A small drone of 550 g lands on two hollow front legs, and each needs a foot that grips, softens the touch and can be replaced without tools. The leg's end is 6.7 x 10.6 mm outside and 4.3 x 8.2 mm inside, with a 1.2 mm end wall pierced by a central slot of 3.4 x 6 mm with 1 mm corners. Inside, on the same centre, stands a 2.4 mm aerial whose lower end is 2.4 mm above the leg's outer end face; the foot must hold it upright. The worst landing puts about 80 N on one foot, on paving, outdoors. We need 100,000 a year.

Grip, softness and weather all point to silicone, pressed in a two-part mould with one core pin. The sole is 3 mm thick and stays inside the leg's outline, so its edge doesn't catch; its bottom edge is bevelled.

A neck the size of the slot passes through the 1.2 mm wall. Above it a barb stands out 0.4 mm all round and tapers back to the neck over 4.2 mm. It squeezes through the slot, then holds without glue, and at 4.2 mm wide it still fits the 4.3 mm room inside.

The barb's top has a blind hole 3 mm deep that starts 2.4 mm above the end face, where the aerial ends. At 2.1 mm across it grips the 2.4 mm rod by stretching. The aerial thus stands on rubber, and a hard landing doesn't reach it directly.

The part in CadQuery (millimetres):

```python
"""Leg pad."""

import cadquery as cq

WALL = 1.2
LEG_HALF = 6.2
LEG_OUT = 129.4
LEG_LEVELS = [(-41.3, 121.3, 128, 5.3), (-14, 120.1, 129, 5.9), (-7, 119.6, 129.25, 6.05), (-4, 118.9, 129.3, 6.1), (-1.7, 117.8, 129.35, 6.15), (0.2, 116.3, LEG_OUT, LEG_HALF)]  # z, inside, outside, half width
PAD_H, PAD_NECK, PAD_BARB = 3, (3.4, 6), 0.4
AERIAL_Z = 2.4
AERIAL_SEAT = 2.1


def oblong(width, length, r, z=0.0, inset=0.0):
    """A rounded rectangle at height z, its outline moved in by inset."""
    sketch = cq.Sketch().rect(width - 2 * inset, length - 2 * inset).vertices().fillet(r - inset).reset()
    return sketch.moved(cq.Location(cq.Vector(0, 0, z)))


def lofted(*sections):
    """A solid with straight flanks through the sections."""
    return cq.Workplane("XY").placeSketch(*sections).loft(ruled=True)


_, x0, x1, half = LEG_LEVELS[0]
leg = (x1 - x0, 2 * half, 1.8)
neck = (*PAD_NECK, 1)
gap = WALL - 0.15

sole = lofted(
    oblong(*leg, z=-PAD_H, inset=gap + 0.5),
    oblong(*leg, z=-PAD_H + 0.6, inset=gap),
    oblong(*leg, z=0, inset=gap - 0.3),
)
pad_neck = cq.Workplane("XY").placeSketch(oblong(*neck)).extrude(WALL)
barb = lofted(oblong(*neck, z=WALL, inset=-PAD_BARB), oblong(*neck, z=AERIAL_Z + 3))  # barb inside the leg
seat = cq.Workplane("XY", origin=(0, 0, AERIAL_Z)).circle(AERIAL_SEAT / 2).extrude(3)  # holds the aerial

result = sole.union(pad_neck).union(barb).cut(seat)
```
